- Hinge block between two body plates of a quadcopter; a folding arm swings in it through 118°.
- Datum: on the arm's axis. x outward, y toward the body's waist, z along the fold axis, mm.
- Plates: 43 apart, leaning 12° about x, at z = ±21.98 + 0.213y. M3 screws in each at (0, −10), (−22, −10), (−0.5, 14), (−36.5, 14), y along the plate.
- Arm root: 19.9 high, back at y = −10.2 when open; it swings toward +y. Motor leads leave inward.
- Pivot at (−29, 12.5): 4 mm shoulder, M3 from z = 16.5 to 22. Its 7 mm head, on 8 mm springs, is at z = −15. They press a washer 8.1 wide and 12.1 long, which must not turn.
- Latch catch on y = −14.5: M2.5 at x = −5.5, z = ±4.75; pull up to 335 N.
- M4 stop screw at x = −1, z = 0.
- Bending: 14 N m at x = 3.
- 800 a year, outdoors.

The bending should enter broad faces, not the pivot. So the block is one piece with two cheeks and a 20 mm gap. Between mouth and pivot, 32 mm apart, 14 N m becomes about 430 N at the pivot and 480 N at the mouth.

It is milled from 6061-T6 and hard anodised, since the arm slides on it. At 800 a year, a casting tool would not pay while gap and leaning faces still need milling.

The lean makes one cheek thicker. The thick one takes the pivot's thread. The thin one has an 8.2 mm slot that takes the springs and keeps the washer from turning, and an open notch for the screw's head. It is about 9 mm thick at its waist-side plate screws, enough for holes drilled 7.5 mm deep.

A 4 mm wall carries the catch and the stop screw. The inner face is cut at a slant, so the gap breaks through it and lets the leads out. A 6 mm deep pocket under each plate saves weight.

The part in CadQuery (millimetres):

```python
"""Left fork."""

from math import cos, radians, sin, tan
import cadquery as cq

DECK_GAP = 43                    # between the plates
HINGE_LEAN = 12                  # front arms dip and rear arms rise as they fold, and so pass each other
M4 = 4
M3 = 3
M3_CORE = 2.5
M2_5 = 2.5
CSK_D = 5.6                      # head of ISO 10642 M2.5
PLATE_THREAD_L, PLATE_DRILL_L = 6, 7.5
DRILL_POINT = 140
EDGE_BREAK = 0.3
FORK_OUT, FORK_IN = 3, -39.5
FORK_WAIST, FORK_WALL = 17.5, -14.5
FORK_WALL_IN, FORK_PILLAR = -23, 8.5         # ends of the slanted inner face
FORK_R = 0.8
GAP_H, GAP_BACK, GAP_FLOOR = 20, -36.5, -10.5
GAP_PLAY = 0.1                   # the hard anodise takes half; the rest lies at the thin cheek, as the tongue is pressed on the thick one
GAP_Z = -GAP_PLAY / 2
GAP_R = 2.1
FORK_SCREWS = ((0, -10), (-22, -10), (-0.5, 14), (-36.5, 14))
POCKET_AT, POCKET_L, POCKET_W, POCKET_H, POCKET_R = (-13, 3.5), 17, 20, 6, 4.5      # saves weight under each plate
PIVOT = (-29, 12.5)
PIVOT_D = 4
PIVOT_STEP = 16                  # the shoulder ends 1 short of this step, so the screw sets the springs
NOTCH_W, NOTCH_FLOOR = 8.2, -14.5
WASHER_TAIL = 4
STOP_X = -1
KEEPER_X = -5.5
KEEPER_T = 1.2
KEEPER_PITCH = 9.5
KEEPER_SCREWS = [(KEEPER_X, way * KEEPER_PITCH / 2) for way in (-1, 1)]


def fork_face(hand, way):
    """Where a fork meets a plate, in hinge coordinates; z points out of the fork. hand: 1 left, -1 right."""
    z = way * DECK_GAP / 2 / cos(radians(HINGE_LEAN))
    return cq.Plane(
        origin=(0, 0, z),
        xDir=(1, 0, 0),
        normal=(0, -way * hand * sin(radians(HINGE_LEAN)), way * cos(radians(HINGE_LEAN))),
    )


def rounded_rect(length, width, radius, at=(0, 0)):
    """A rectangle with round corners, centred on a point."""
    return cq.Sketch().push([at]).rect(length, width).reset().vertices().fillet(radius)


def tapped_hole(d, core, thread, drilled):
    """A blind tapped hole, with the drill's point."""
    return (
        cq.Workplane("XZ")
        .polyline([
            (0, 0),
            (0, -drilled - core / 2 / tan(radians(DRILL_POINT / 2))),
            (core / 2, -drilled),
            (core / 2, -thread),
            (d / 2, -thread),
            (d / 2, 0),
        ])
        .close()
        .revolve(360, (0, 0, 0), (0, 1, 0))
        .val()
    )


between_plates = cq.Workplane(fork_face(1, 1)).rect(4 * DECK_GAP, 4 * DECK_GAP).extrude(-DECK_GAP)
part = (
    cq.Workplane("XY", origin=(0, 0, -DECK_GAP))
    .polyline([
        (FORK_OUT, FORK_WALL),
        (FORK_OUT, FORK_WAIST),
        (FORK_IN, FORK_WAIST),
        (FORK_IN, FORK_PILLAR),
        (FORK_WALL_IN, FORK_WALL),
    ])
    .close()
    .extrude(2 * DECK_GAP)
    .edges("|Z")
    .fillet(FORK_R)
    .intersect(between_plates)
    .faces(">Z or <Z")
    .edges()
    .chamfer(EDGE_BREAK)
)

# gap for the tongue, with lead-ins at its mouth and rim; it breaks through the inner face and lets the motor leads in
gap_l = 2 * (FORK_OUT - GAP_BACK)
gap_floor = cq.Workplane("XZ", origin=(FORK_OUT, GAP_FLOOR, GAP_Z))
gap = gap_floor.placeSketch(rounded_rect(gap_l, GAP_H, GAP_R)).extrude(GAP_FLOOR - FORK_WAIST)
mouth = (
    cq.Workplane("XZ", origin=(FORK_OUT, GAP_FLOOR, GAP_Z))
    .polyline([
        (0, -GAP_H / 2 - EDGE_BREAK),
        (0, GAP_H / 2 + EDGE_BREAK),
        (-EDGE_BREAK, GAP_H / 2),
        (-EDGE_BREAK, -GAP_H / 2),
    ])
    .close()
    .extrude(GAP_FLOOR - FORK_WAIST)
)
rim = (
    cq.Workplane("XZ", origin=(FORK_OUT, FORK_WAIST, GAP_Z))
    .placeSketch(rounded_rect(gap_l + 2 * EDGE_BREAK, GAP_H + 2 * EDGE_BREAK, GAP_R + EDGE_BREAK))
    .extrude(EDGE_BREAK, taper=45)
)
part = part.cut(gap).cut(mouth).cut(rim)

# pivot: notch for the head and slot for the washer in the thin cheek, reamed seat and thread in the thick one
notch = (
    cq.Workplane("XY", origin=(PIVOT[0], FORK_WAIST, NOTCH_FLOOR))
    .slot2D(2 * (FORK_WAIST - PIVOT[1]) + NOTCH_W, NOTCH_W, 90)
    .extrude(-DECK_GAP)
)
slot = (
    cq.Workplane("XY", origin=(PIVOT[0], PIVOT[1] - WASHER_TAIL / 2, 0))
    .slot2D(WASHER_TAIL + NOTCH_W, NOTCH_W, 90)
    .extrude(-DECK_GAP)
)
seat = cq.Workplane("XY", origin=(*PIVOT, 0)).circle(PIVOT_D / 2).extrude(PIVOT_STEP)
thread = cq.Workplane("XY", origin=(*PIVOT, 0)).circle(M3 / 2).extrude(DECK_GAP)
part = part.cut(notch).cut(slot).cut(seat).cut(thread)

plate_hole = tapped_hole(M3, M3_CORE, PLATE_THREAD_L, PLATE_DRILL_L)
for way in (1, -1):
    holes = (
        cq.Workplane(fork_face(1, way))
        .pushPoints([(x, way * y) for x, y in FORK_SCREWS])
        .eachpoint(lambda loc: plate_hole.moved(loc), True)
    )
    for hole in holes.vals():
        part = part.cut(cq.Workplane(obj=hole))
    pocket = (
        cq.Workplane(fork_face(1, way))
        .placeSketch(rounded_rect(POCKET_L, POCKET_W, POCKET_R, (POCKET_AT[0], way * POCKET_AT[1])))
        .extrude(-POCKET_H)
    )
    part = part.cut(pocket)

# keeper screws and stop screw
part = (
    part.copyWorkplane(cq.Workplane("XZ", origin=(0, FORK_WALL, 0)))
    .pushPoints(KEEPER_SCREWS)
    .cskHole(M2_5, CSK_D - 2 * KEEPER_T, 90)
    .pushPoints([(STOP_X, 0)])
    .hole(M4)
)

result = part
```
